The access lid of our RF matching box is a flat 2 mm aluminium sheet, 480 x 500 mm, and it flexes in the middle. We want a stiffener on its inner face, running upright.

Datum: y from the case's front, z from its underside, depth inwards from the lid's inner face. The lid has two countersunk M4 screws for this part, at y = 275, z = 250 and 360. A recessed handle sits next to it, and its nearest nuts begin at y = 295. That handle may have to hold the whole 20 kg box.

Straight behind the lid is the tuning coil, at up to 7 kV peak. It comes to 40 mm depth, and we want at least 12 mm of air in front of it. The part must be earthed through the lid. Air round it comes from a room at 5 to 40 C and is warmed by the coil. We build 300 boxes a year, with one of these in each.

A flat sheet gains stiffness fastest from a leg that stands on edge. This rib is an 18 x 18 mm angle of 2 mm sheet, 140 mm long. Its upright leg alone has 2 × 18³/12 = 970 mm4, against 100 × 2³/12 = 67 mm4 for a 100 mm strip of the lid.

The leg could be deeper, but the coil is near. At 18 mm it leaves 40 - 18 = 22 mm of air, well over the 12 mm asked for. The foot ends at y = 284, which is 11 mm short of the handle's nuts.

Two 5.4 mm holes, 110 mm apart, take clinched M4 nuts for the lid's screws, and the rib runs on 15 mm past each. It is laser-cut and bent from aluminium 5052-H32, like metal against like metal. A conductive conversion coat earths it through the lid, so it can't float in the coil's field.

The model, in CadQuery:

```python
"""Lid rib. The origin is at the case's y = 266, z = 305, on the lid's inner face.
X runs to the case's rear, Y up and Z out of the case, so depth is -Z."""

import cadquery as cq

T = 2
FLANGE, EDGE = 18, 9
ROW_Z = (30, 140, 250, 360, 470)
NUT_HOLE = 5.4
RIB_L = 140


def folded(plane, flange, width, t=T):
    """Sheet angle, bent at an inside radius of one thickness."""
    return (
        cq.Workplane(plane)
        .moveTo(0, -flange)
        .lineTo(0, -2 * t)
        .tangentArcPoint((2 * t, 0), relative=False)
        .lineTo(flange, 0)
        .lineTo(flange, -t)
        .lineTo(2 * t, -t)
        .tangentArcPoint((t, -2 * t), relative=False)
        .lineTo(t, -flange)
        .close()
        .extrude(width / 2, both=True)
    )


rib = (
    folded("XZ", FLANGE, RIB_L)
    .copyWorkplane(cq.Workplane("XY"))
    .center(EDGE, 0)
    .rarray(1, ROW_Z[3] - ROW_Z[2], 1, 2)
    .hole(NUT_HOLE)
)

result = rib
```
